An inductive switch has to tell when a gripper jaw reaches one end of its swing. It needs a target on the jaw's shaft, outside the body. Datum: the shaft's axis and the housing's front face.

- Shaft 5.97 mm, standing 7.8 mm out of the face and turning 92°.
- Switch: 4 mm round, lying against the face, pointing straight at the shaft's axis. Its holder ends 10.5 mm from the axis, and the switch can be slid closer.
- The target must come close to the switch at one end of the swing and be well clear of it at the other.
- The same part serves a closed signal on one jaw and an open signal on the other.
- The user sets its angle with a hand key, and it must not mark the shaft.
- Room: 10 mm around the axis, up to 10 mm off the face.
- Workshop air. 2,000 a year.

Inductive switches see steel best, so the target is C45, milled and nickel plated against rust.

It is a bar of 16 × 7.5 × 7.5 mm with the shaft's hole in its middle. The nose reaches 8 mm from the axis and the flanks only 3.75 mm. When the jaw has swung away, the switch looks at a gap more than 4 mm larger. Bevels of 2.2 mm narrow the nose to 3.1 mm, so that it passes the switch over a small angle.

The other half is the clamp. A 1 mm slit runs from the hole to the tail, and an M2.5 screw 5.3 mm from the axis draws the cheeks together: clearance in one, thread in the other. Beside the hole only 0.75 mm of wall remains, and it bends easily. The clamp works at any angle, so one part gives either signal, and no set screw bites into the shaft.

CAD program (CadQuery, mm):

```python
"""Switching cam. Origin on the shaft's axis, in the cam's inner face, which sits 0.5 mm off the housing's front face; z points away from the housing, and the nose to +Y."""

import cadquery as cq

M25_CLEAR = 2.7
PIVOT_D = 6
CAM_L = 16
CAM_W = 7.5
CAM_T = 7.5
CAM_NOSE = 2.2
CAM_SLIT = 1
CAM_SCREW_Y = -5.3
CAM_EDGE = 0.2

cam = (
    cq.Workplane("XY")
    .box(CAM_W, CAM_L, CAM_T, centered=(True, True, False))
    .edges("|Z and >Y")
    .chamfer(CAM_NOSE)
    .faces("|Z")
    .edges()
    .chamfer(CAM_EDGE)
    .faces(">Z")
    .workplane(origin=(0, 0, 0))
    .hole(PIVOT_D)
    .faces("<Z")
    .edges("%CIRCLE")
    .chamfer(CAM_EDGE)
)

slit = cq.Workplane("XY").center(0, -CAM_L / 2).rect(CAM_SLIT, CAM_L).extrude(CAM_T)
cam = cam.cut(slit)

# clearance in one cheek, M2.5 in the other
screw = cq.Workplane("YZ", origin=(0, CAM_SCREW_Y, CAM_T / 2))
cam = cam.cut(screw.circle(M25_CLEAR / 2).extrude(-CAM_W))
cam = cam.cut(screw.circle(2.5 / 2).extrude(CAM_W))

result = cam
```
